Under the round top plate of a robot's pedestal, a cable coupling box needs a place beside the column.

- Datum: the top plate's underside, z = 0, and the column's axis, x = 0.
- The plate offers two M6 threads at x = 80, y = ±18 mm.
- The column is 90 mm across, with a 6 mm weld bead round its top.
- The box is 116 mm long in x, 56 mm wide and 56 mm high, centred at x = 122 mm with its underside at z = -92. It has two M4 threads underneath, 90 mm apart along x.
- A 9 mm cable leaves the box downward at x = 140 through an 18 mm gland, and must come out without being unplugged.
- Someone may pull the cable with 100 N.
- Nothing may reach beyond x = 200 mm.
- Indoors; 1,500 a year.

One strip of 5 mm aluminium 5052, laser cut and bent twice, makes a channel 60 mm wide: a lip under the plate, a back, and a floor for the box. This alloy takes the 7.5 mm inside bends.

The back stands 51 mm from the axis. The upper bend's outer radius of 12.5 mm carries it clear of the weld bead. The floor ends at x = 180, level with the box.

The M6 screws sit above the floor, so two 11 mm holes below them let a driver through before the box goes on. A 22 mm hole clears the gland, and an 11 mm slot from its side lets the cable in sideways.

With 100 N at x = 140, the weakest section is the floor at the driver holes, where a box screw's hole leaves 35 mm: 100 × 62 / (35 × 5² / 6) = 43 MPa, well within the alloy. Tumbling takes off the sharp edges.

The model, in build123d:

```python
"""Shelf. A channel that hangs under the top plate; z = 0 is its top."""

from build123d import *

PLATE_CORNER = 5
SHELF, SHELF_WIDTH, SHELF_BACK, SHELF_DROP, SHELF_END, SHELF_LIP, SHELF_SCREWS = 5, 60, 51, 97, 180, 92, (80, 36)
SHELF_BEND = 1.5 * SHELF
DRIVER_WAY, CABLE_WAY = 11, 22  # holes in the shelf
BOX_X = 122
BOX_SCREWS = 90
CABLE_X = 140
CABLE = 9
CLEARANCE = {3: 3.4, 4: 4.5, 5: 5.5, 6: 6.6, 8: 9, 10: 11}
UP = (Align.CENTER, Align.CENTER, Align.MIN)
CUT = Mode.SUBTRACT


def rod(r, z0, z1, mode=Mode.ADD):
    with Locations((0, 0, z0)):
        Cylinder(r, z1 - z0, align=UP, mode=mode)


def block(x0, x1, width, z0, z1, mode=Mode.ADD):
    with Locations(((x0 + x1) / 2, 0, z0)):
        Box(x1 - x0, width, z1 - z0, align=UP, mode=mode)


def shelf_screws(z=0):
    return [Pos(SHELF_SCREWS[0], side * SHELF_SCREWS[1] / 2, z) for side in (-1, 1)]


def box_screws(z=0):
    return [Pos(BOX_X + side * BOX_SCREWS / 2, 0, z) for side in (-1, 1)]


with BuildPart() as shelf:
    with BuildSketch(Plane.XZ) as section:
        Polygon((SHELF_LIP, 0), (SHELF_BACK, 0), (SHELF_BACK, -SHELF_DROP), (SHELF_END, -SHELF_DROP), (SHELF_END, SHELF - SHELF_DROP),
                (SHELF_BACK + SHELF, SHELF - SHELF_DROP), (SHELF_BACK + SHELF, -SHELF), (SHELF_LIP, -SHELF), align=None)
        fillet(section.vertices().group_by(Axis.X)[1], SHELF_BEND)
        fillet(section.vertices().group_by(Axis.X)[0], SHELF_BEND + SHELF)
    extrude(amount=SHELF_WIDTH / 2, both=True)
    fillet(shelf.edges().filter_by(Axis.Z).group_by(Axis.X)[-1], PLATE_CORNER)
    with Locations(shelf_screws()):
        rod(CLEARANCE[6] / 2, -SHELF, 0, CUT)
    with Locations(box_screws(-SHELF_DROP)):
        rod(CLEARANCE[4] / 2, 0, SHELF, CUT)
    with Locations(shelf_screws(-SHELF_DROP)):  # ways for the driver
        rod(DRIVER_WAY / 2, 0, SHELF, CUT)
    with Locations((CABLE_X, 0, -SHELF_DROP)):
        rod(CABLE_WAY / 2, 0, SHELF, CUT)
    with Locations(Pos(CABLE_X, 0, -SHELF_DROP) * Rot(0, 0, 90)):  # the cable goes in from the side
        block(0, SHELF_WIDTH, CABLE + 2, 0, SHELF, CUT)

result = shelf.part
```
